- Closes the side of a robot's wrist: on the right a room with gears in oil, on the left a room with cables. One shape should serve both sides.
- Datum: bend axis, z = 0 on the cover's joint face, x forward, z outward.
- Housing face: the outline round two circles, radius 124 at x = 0 and 102 at x = −325, with a 16 mm land and a gasket.
- Twelve M6 threads at (106, ±49), (30, ±113), (−90, ±110), (−200, ±103), (−335, ±94), (−408, ±44).
- Gears reach z = 24. Their tips are 144 mm across at x = 0, 180 at x = −158 and 62 at x = −275.
- Oil is filled and sucked off with the cover on, through M16 × 1.5 plugs.
- Sacks may knock it; dust outside.
- 2,000 a year.

The gears set the depth: they reach 24 mm, so the ceiling inside lies at 26 mm and the outside at 32, with a 6 mm wall between. The shape is a shallow pan, symmetrical about its long axis, so the same piece fits left and right.

At 2,000 a year a gravity die pays, and A356 fills a pan this wide and thin well and keeps the wrist light. The sides have 3° of draft to leave the die, and the outer rim is rounded by 10 mm, for sacks to slide off.

The side wall is 16 mm thick at the joint, like the housing's land, and takes the screws. Their heads sit on milled seats at z = 22. These seats limit the rim's rounding. One of 20 mm would cut into them: at the four front screws the head would hang 1.5 mm over the edge, the hole would have less than 0.2 mm of wall beside it, and the head would stand 4 mm proud, where a sack can catch. The rounding of 10 mm starts just above the seats, so each head sits fully on a solid column, less than 1 mm proud, and squeezes the gasket evenly. The joint face is milled flat.

Two bosses inside thicken the wall to 10 mm for the oil plugs, one above and one below the middle.

The model, in OpenSCAD:

```openscad
// Wrist cover.

$fn = 96;
eps = 0.01;

STOCK = 4;
CLEAR_6 = 6.6;  // clearance hole of an M6 screw

CHEEK = [[0, 0, 124], [-325, 0, 102]];  // two circles (x, y, radius)
CHEEK_FN = 240;
CHEEK_RIM = 16;
WRIST_COVER = 32;
WRIST_COVER_SEAT = 22;
WRIST_COVER_SCREWS = mirrored([polar(117, -25), polar(117, -75), [-90, -110], [-200, -103], [-335, -94], [-408, -44]]);
OIL_5 = [[-335, 45, WRIST_COVER - 1], [-335, -45, WRIST_COVER - 1]];
OIL_DEPTH = 10;

function polar(radius, angle) = radius * [cos(angle), sin(angle)];

// Points on the -y side, completed on the +y side.
function mirrored(half) = concat(half, [for (p = half) [p.x, -p.y]]);

// The outline round two circles (x, y, radius).
module belt(circles, grow = 0) {
    hull()
        for (c = circles)
            translate([c.x, c.y]) circle(c[2] + grow, $fn = CHEEK_FN);
}

// Half the section of a drafted round pan with a rounded rim.
module dished_profile(r, start, end, edge, draft, steps = 12) {
    x = r - (end - edge - start) * tan(draft) - edge / cos(draft);
    polygon(concat(
        [[0, start], [r, start]],
        [for (i = [0 : steps])
            let (a = draft + (90 - draft) * i / steps)
            [x + edge * cos(a), end - edge + edge * sin(a)]],
        [[0, end]]
    ));
}

// A drafted pan round two circles, from z = start to its rounded rim at end.
module dished(circles, grow, start, end, edge, draft = 3) {
    hull()
        for (c = circles)
            translate([c.x, c.y, 0])
                rotate_extrude($fn = CHEEK_FN)
                    dished_profile(c[2] + grow, start, end, edge, draft);
}

module boss(d, length, draft = 0) {
    translate([0, 0, -length])
        cylinder(r1 = d / 2 - length * tan(draft), r2 = d / 2, h = length);
}

module wrist_cover_outside() {
    dished(CHEEK, 0, -STOCK, WRIST_COVER, 10);  // the rounding starts just above the screw seats
}

module wrist_cover_casting() {
    difference() {
        wrist_cover_outside();
        dished(CHEEK, -CHEEK_RIM, -STOCK - 1, WRIST_COVER - 6, 8);
    }
    for (p = OIL_5)
        translate(p) boss(30, 10, draft = 5);
}

difference() {
    wrist_cover_casting();

    // screw seats and screw holes
    for (p = WRIST_COVER_SCREWS) {
        translate([p.x, p.y, WRIST_COVER_SEAT]) cylinder(d = 13, h = 12);
        translate([p.x, p.y, -STOCK - 1]) cylinder(d = CLEAR_6, h = WRIST_COVER + STOCK);
    }

    // oil plug seats and oil plugs
    for (p = OIL_5)
        translate(p) {
            cylinder(d = 24, h = 12);
            translate([0, 0, -OIL_DEPTH - eps]) cylinder(d = 16, h = OIL_DEPTH + 1 + eps);
        }

    // joint face
    translate([0, 0, -STOCK - 2])
        linear_extrude(STOCK + 2) belt(CHEEK, 3);
}
```
